Under a spraying drone two long rails carry a tank and, beside it, a spray lance on each side. This part hangs the tank from a rail and holds the lance.

Datum: the axis of the 18 mm rail, seen along it.
- The lance is a 12 mm tube, parallel to the rail, 26.4 mm inboard and 26.2 mm below. Six cable ties also bind it to the rail. Once they are cut, it must slide out for cleaning after one screw in each such part is loosened.
- The rail has a 3.4 mm cross hole, square to the line from the rail's axis to the lance's.
- The tank's deck lies inboard, with its upper face 8.9 mm below the datum. An M5 tank screw passes down through it 94.4 mm inboard.
- A 15 mm square cross-beam rests on top of this part. The tank screw passes through it too, and an M4 screw ties it down 69.4 mm inboard.
- A hard landing puts 220 N downward on the tank screw.
- Rain and cleaning liquid. 200 a year.

Everything lies in one outline seen along the rail, so I mill it from 20 mm 6061-T6 plate and ream both bores in line.

The body is a 25 mm wide link from rail to lance. A 2.4 mm slit runs from the rail's bore through the lance's bore and out at the end. One M4 screw between the bores closes it on both tubes, and slackening that screw releases the clamp's grip on the lance. Friction alone should not set the clamp's angle, so a 3.4 mm hole through the rail's axis takes a bolt that pins it.

A tab 6 mm thick reaches inboard over the deck. From its root to the tank screw is about 55 mm, so 220 N gives 12 N m. On a 20 x 6 mm section that is about 100 MPa, before the beam helps. The beam's screw is tapped into the tab, so no nut is needed under it. Anodising finishes it.

The part in CadQuery (millimetres):

```python
"""Tank clamp. A bolt pins it to the rail; a screw across the slit pinches rail and lance."""

import math
import cadquery as cq

M3_CLEAR = 3.4
M4_CLEAR = 4.5
M5_CLEAR = 5.5
M4, M4_DRILL = 4, 3.3
PLATE_T = 2.28
TUBE_D = 18
TRACK = 660
SPLAY = 19
FOAM_D = 40
SKID_Z = FOAM_D / 2
RAIL_UP = 309
TANK_RAIL_Y = TRACK / 2 - RAIL_UP * math.sin(math.radians(SPLAY))
TANK_RAIL_Z = SKID_Z + RAIL_UP * math.cos(math.radians(SPLAY))
TANK_TOP = 298
HANGER_Y = 135
BOSS_FLANGE = 3
TRAY_Z = TANK_TOP + BOSS_FLANGE
TRAY_TOP = TRAY_Z + PLATE_T
LANCE_Y = 203
LANCE_Z = 286
LANCE_D = 12
CLAMP_L, CLAMP_W, CLAMP_TAB_T, CLAMP_TAB_TO, CLAMP_SLIT = 20, 25, 6, HANGER_Y - 9, 2.381
CLAMP_SPAN = math.hypot(TANK_RAIL_Y - LANCE_Y, TANK_RAIL_Z - LANCE_Z)
CLAMP_LEAN = math.atan2(TANK_RAIL_Z - LANCE_Z, TANK_RAIL_Y - LANCE_Y)
CLAMP_SCREW_AT = 20  # from the rail toward the lance
BEAM_SCREW_Y = 160

LANCE_AT = (LANCE_Y - TANK_RAIL_Y, LANCE_Z - TANK_RAIL_Z)
CLAMP_AXIS = cq.Plane(origin=(0, 0, 0), xDir=(*LANCE_AT, 0), normal=(0, 0, 1))  # x from the rail to the lance
TAB_LOW = TRAY_TOP - TANK_RAIL_Z
TAB_TOP = TAB_LOW + CLAMP_TAB_T


def tank_clamp_body():
    """Origin on the rail; the tab reaches in over the deck."""
    r = CLAMP_W / 2
    c, s = math.cos(CLAMP_LEAN), math.sin(CLAMP_LEAN)
    x, y = LANCE_AT
    tab_end = CLAMP_TAB_TO - TANK_RAIL_Y
    return (
        cq.Workplane("XY")
        .workplane(offset=-CLAMP_L / 2)
        .moveTo(-r * s, r * c)
        .lineTo((TAB_TOP * c - r) / s, TAB_TOP)  # where the tab meets the clamp's flank
        .lineTo(tab_end, TAB_TOP)
        .lineTo(tab_end, TAB_LOW)
        .lineTo(x - r, TAB_LOW)
        .lineTo(x - r, y)
        .threePointArc((x - r * c, y - r * s), (x + r * s, y - r * c))
        .lineTo(r * s, -r * c)
        .threePointArc((r * c, r * s), (-r * s, r * c))
        .close()
        .extrude(CLAMP_L)
        .edges("|Z")
        .edges(cq.selectors.BoxSelector((-60, TAB_LOW - 0.1, -CLAMP_L), (-r, TAB_TOP + 0.1, CLAMP_L)))
        .fillet(6)
    )


# rail and lance bores
rail_bore = cq.Workplane("XY").circle(TUBE_D / 2).extrude(CLAMP_L / 2, both=True)
lance_bore = cq.Workplane("XY").center(*LANCE_AT).circle(LANCE_D / 2).extrude(CLAMP_L / 2, both=True)

# tab holes, drilled down from its top
tab = cq.Workplane("XZ", origin=(0, TAB_TOP, 0))
hanger_hole = tab.center(HANGER_Y - TANK_RAIL_Y, 0).circle(M5_CLEAR / 2).extrude(CLAMP_TAB_T)
beam_hole = tab.center(BEAM_SCREW_Y - TANK_RAIL_Y, 0).circle(M4 / 2).extrude(CLAMP_TAB_T)

# rail bolt and pinch screw, drilled across the clamp
flank = cq.Workplane(
    cq.Plane(
        origin=CLAMP_AXIS.toWorldCoords((0, CLAMP_W / 2, 0)),
        xDir=CLAMP_AXIS.xDir,
        normal=CLAMP_AXIS.yDir * -1,
    )
)
bolt_hole = flank.circle(M3_CLEAR / 2).extrude(CLAMP_W)
screw_hole = flank.center(CLAMP_SCREW_AT, 0).circle(M4_CLEAR / 2).extrude(CLAMP_W / 2)

# blind M4 thread beyond the slit, with its drill point
thread_top = -CLAMP_SLIT / 2
screw_thread = (
    cq.Workplane(CLAMP_AXIS)
    .polyline([
        (CLAMP_SCREW_AT, thread_top),
        (CLAMP_SCREW_AT + M4 / 2, thread_top),
        (CLAMP_SCREW_AT + M4 / 2, thread_top - 7.5),
        (CLAMP_SCREW_AT + M4_DRILL / 2, thread_top - 7.5),
        (CLAMP_SCREW_AT + M4_DRILL / 2, thread_top - 9),
        (CLAMP_SCREW_AT, thread_top - 9 - 0.3 * M4_DRILL),
    ])
    .close()
    .revolve(360, (CLAMP_SCREW_AT, 0, 0), (CLAMP_SCREW_AT, 1, 0))
)

slit = cq.Workplane(CLAMP_AXIS).box(CLAMP_SPAN + CLAMP_W, CLAMP_SLIT, CLAMP_L, centered=(False, True, True))

result = (
    tank_clamp_body()
    .cut(rail_bore)
    .cut(lance_bore)
    .cut(hanger_hole)
    .cut(beam_hole)
    .cut(bolt_hole)
    .cut(screw_hole)
    .cut(screw_thread)
    .cut(slit)
)
```
